Filler wire of 1 mm must reach the laser's focus from beside the nozzle. Datum: the top face of the head's bracket, on the axis of an upright 6.2 mm hole through it.

- The bracket is 62 thick. The thread for a fitting takes up the hole's top 11 mm. An M4 screw clamps from the side, 25 below the top.
- The focus lies 84 ahead and 204 below.
- Round the beam stand a collar, 84 across and down to 126, and a nozzle that narrows from 44 across to 14 at 194 below.
- The wire arrives in a 4 mm liner through the fitting. It leaves by a screwed tip, which stands out 14 beyond its M4 thread of 5.

The guide must swing aside for seams without wire, and come out downward. It works in heat, spatter and stray laser light. The wire must not snag. Sixty a year.

The hole sets the outside at 6 mm, and a plain round tube can turn in it, swing aside and drop out. I choose copper, which spreads heat and takes up little of the laser's light.

The wall is 2 mm, so the bore is 2 mm for 1 mm wire. A thick wall also allows both ends to be worked. The top is drilled 4.1 mm for 9 mm, so that the liner ends inside. The bottom is tapped M4 for the tip.

The guide starts 12 below the bracket's top, so the clamp screw bears 13 down its length, on full wall below the liner's hole.

It runs 94 mm straight, well past the bracket, then turns 50° at 60 mm radius, gentle enough for the wire, and ends with 48 mm straight. With the tip on, it points within half a millimetre of the focus from about 19 mm away, and passes clear of collar and nozzle.

CAD program (CadQuery, mm):

```python
"""Wire guide. The origin is the middle of its top end, 12 below the bracket's top face; z points up, and x ahead to the beam."""

import math
import cadquery as cq


def polar(r, angle, at=(0, 0)):
    return at[0] + r * math.cos(math.radians(angle)), at[1] + r * math.sin(math.radians(angle))


def revolved(*outline):
    """The solid that is revolved about Z, from corners (diameter, z)."""
    return cq.Workplane("XZ").polyline([(d / 2, z) for d, z in outline]).close().revolve(360, (0, 0, 0), (0, 1, 0))


GUIDE_D = 6
GUIDE_RUNS = (94, 48)
GUIDE_BEND = 50
GUIDE_R = 60
GUIDE_WALL = 2
BEND_CENTRE = (GUIDE_R, -GUIDE_RUNS[0])
BEND_END = polar(GUIDE_R, 180 + GUIDE_BEND, BEND_CENTRE)
GUIDE_END = polar(GUIDE_RUNS[1], GUIDE_BEND - 90, BEND_END)

# the liner is gripped by a fitting on the bracket, and ends inside the guide
LINER_D, LINER_DEPTH = 4.1, 9
TIP_D, TIP_DEPTH = 4, 6
TIP_CORE, TIP_CORE_DEPTH = 3.3, 8.1  # the drill that goes before the tap

path = (
    cq.Workplane("XZ")
    .moveTo(0, 0)
    .lineTo(0, -GUIDE_RUNS[0])
    .threePointArc(polar(GUIDE_R, 180 + GUIDE_BEND / 2, BEND_CENTRE), BEND_END)
    .lineTo(*GUIDE_END)
)

liner = revolved((0, 0), (LINER_D, 0), (LINER_D, 0.3 * LINER_D - LINER_DEPTH), (0, -LINER_DEPTH))

tip = (
    revolved(
        (0, 0),
        (TIP_D, 0),
        (TIP_D, -TIP_DEPTH),
        (TIP_CORE, -TIP_DEPTH),
        (TIP_CORE, -TIP_CORE_DEPTH),
        (0, -TIP_CORE_DEPTH - TIP_CORE / 2 * math.tan(math.radians(20))),
    )
    .rotate((0, 0, 0), (0, 1, 0), 180 - GUIDE_BEND)
    .translate((GUIDE_END[0], 0, GUIDE_END[1]))
)

guide = (
    cq.Workplane("XY")
    .circle(GUIDE_D / 2)
    .circle(GUIDE_D / 2 - GUIDE_WALL)
    .sweep(path)
    .cut(liner)
    .cut(tip)
)

result = guide
```
